A wire feeder on a welding robot must be kept electrically apart from the steel plate it stands on. Under each of its four feet we need a support that leaves at least 10 mm between case and plate and also keeps the screw from touching the plate.

The plate is 6 mm thick, with a 10 mm hole at each foot. An M6 screw comes up from below, through an insulating cap that presses on the plate's underside, and into the foot above. The cap has a 10 mm recess, 2.5 mm deep, on the same axis. The screws are tightened to 3 N m, which is about 2.5 kN. The feeder weighs some 5 kg and shakes with the arm; the supports must not sink with time. 2,400 a year.

One turned piece can do both jobs: a collar between case and plate, and a thin sleeve round the screw where it passes the steel. Acetal insulates, turns cleanly from bar and takes shaking well.

The collar is 12 mm high and 26 mm across. Its chamfered top, 24 mm across, is pressed hardest: 2,500 N / 418 mm² ≈ 6 MPa. That is low enough to keep creep small.

The spigot is 9.7 mm in diameter, an easy fit in the 10 mm hole, and puts 1.55 mm of acetal round the 6.6 mm bore. It is 8 mm long, so it passes the 6 mm plate and goes 2 mm into the cap. No straight gap is left between screw and steel. It ends 0.5 mm short of the recess's floor, so the screw clamps cap, plate and collar, and never squeezes the thin spigot.

The spigot's end is chamfered so that it finds the hole.

CAD program (CadQuery, mm):

```python
"""Insulator."""

import cadquery as cq

LEAD_IN = 0.5
CLEARANCE = {3: 3.4, 4: 4.5, 5: 5.5, 6: 6.6, 8: 9, 16: 18}

INSULATOR = (26, 12, 10, 8)

result = (
    cq.Workplane("XY")
    .circle(INSULATOR[0] / 2)
    .extrude(INSULATOR[1])
    .faces(">Z")
    .edges()
    .chamfer(1)
    .faces("<Z")
    .workplane()
    .circle(INSULATOR[2] / 2 - 0.15)
    .extrude(INSULATOR[3])
    .faces("<Z")
    .edges()
    .chamfer(LEAD_IN)
    .faces(">Z")
    .workplane()
    .hole(CLEARANCE[6])
)
```
